- Closes one end of a roller brush's tube and holds the stub shaft it turns on.
- Datum: the tube's end face. The tube is 50 mm outside and 46 mm inside.
- The stub has a 15.03 mm knurled spigot, 30 mm long, with an 18 mm collar that stops on this part's outer face.
- A 5 mm spring pin crosses tube and plug 36 mm inside the datum. It must miss the stub.
- The nearest fixed part stands 8 mm outside the datum.
- Loads: 4.2 N m of torque at peak, and 11.6 N m of bending from the drive belt, turning at 500 rpm.
- Water and detergent reach it.
- We need 400 a year.

Tube, plugs and stubs have to act as one shaft, so the plug needs length more than strength. Its spigot reaches 45 mm into the tube. It is 45.7 mm in diameter, which leaves 0.15 mm all round for adhesive. Over that area the peak torque shears the glue by only about 0.03 MPa, and the cross pin backs it up.

A flange of the tube's own diameter, 5 mm thick, stops on the tube's end and leaves 3 mm to the nearest fixed part. The stub's 30 mm spigot therefore ends 25 mm inside the tube, and the pin's near side passes 8.5 mm behind it.

I turn the plug from 6061 bar, with the 15 mm bore and the spigot in one chucking, because any offset between them would make the brush run out. The bore goes right through, and the pin's hole is reamed across.

CAD program (FreeCAD, mm):

```python
"""Brush plug. z = 0 is the flange's outer face; the tube's end face, the datum, lies at z = -5, and the spigot points toward -z."""

import math
import FreeCAD as App
import Part
from FreeCAD import Vector

X, Z = Vector(1, 0, 0), Vector(0, 0, 1)
LEAD = 0.5  # lead-in chamfer
SHAFT_D = 15
TUBE_D = 50
TUBE_WALL = 2
PLUG_D = 50
PLUG_T = 5
PLUG_L = 45
PLUG_PLAY = 0.3
PIN_D = 5
PIN_IN = 36


def half_section(points):
    """The half section of a turned piece, from (radius, z) points; a third number chamfers that corner."""
    corners = [Vector(r, 0, z) for r, z in chamfered(points)]
    return Part.Face(Part.makePolygon(corners + corners[:1]))


def chamfered(points):
    result = []
    for before, (r, z, *size), after in zip(points[-1:] + points[:-1], points, points[1:] + points[:1]):
        for other in (before, after) if size else ():
            length = math.dist((r, z), other[:2])
            result.append((r + (other[0] - r) * size[0] / length, z + (other[1] - z) * size[0] / length))
        result += [] if size else [(r, z)]
    return result


BRUSH_PLUG = [(SHAFT_D / 2, -PLUG_T - PLUG_L, LEAD), (TUBE_D / 2 - TUBE_WALL - PLUG_PLAY / 2, -PLUG_T - PLUG_L, 1), (TUBE_D / 2 - TUBE_WALL - PLUG_PLAY / 2, -PLUG_T), (PLUG_D / 2, -PLUG_T, LEAD), (PLUG_D / 2, 0, LEAD), (SHAFT_D / 2, 0, LEAD)]
PIN_HOLE = Vector(0, 0, -PLUG_T - PIN_IN)  # the brush's pin passes behind the stub; the plug is turned to line it up while its glue is wet

plug = half_section(BRUSH_PLUG).revolve(Vector(0, 0, 0), Z, 360)
plug = plug.cut(Part.makeCylinder(PIN_D / 2, 2 * PLUG_D, PIN_HOLE - X * PLUG_D, X))

result = plug
Part.show(result)
```
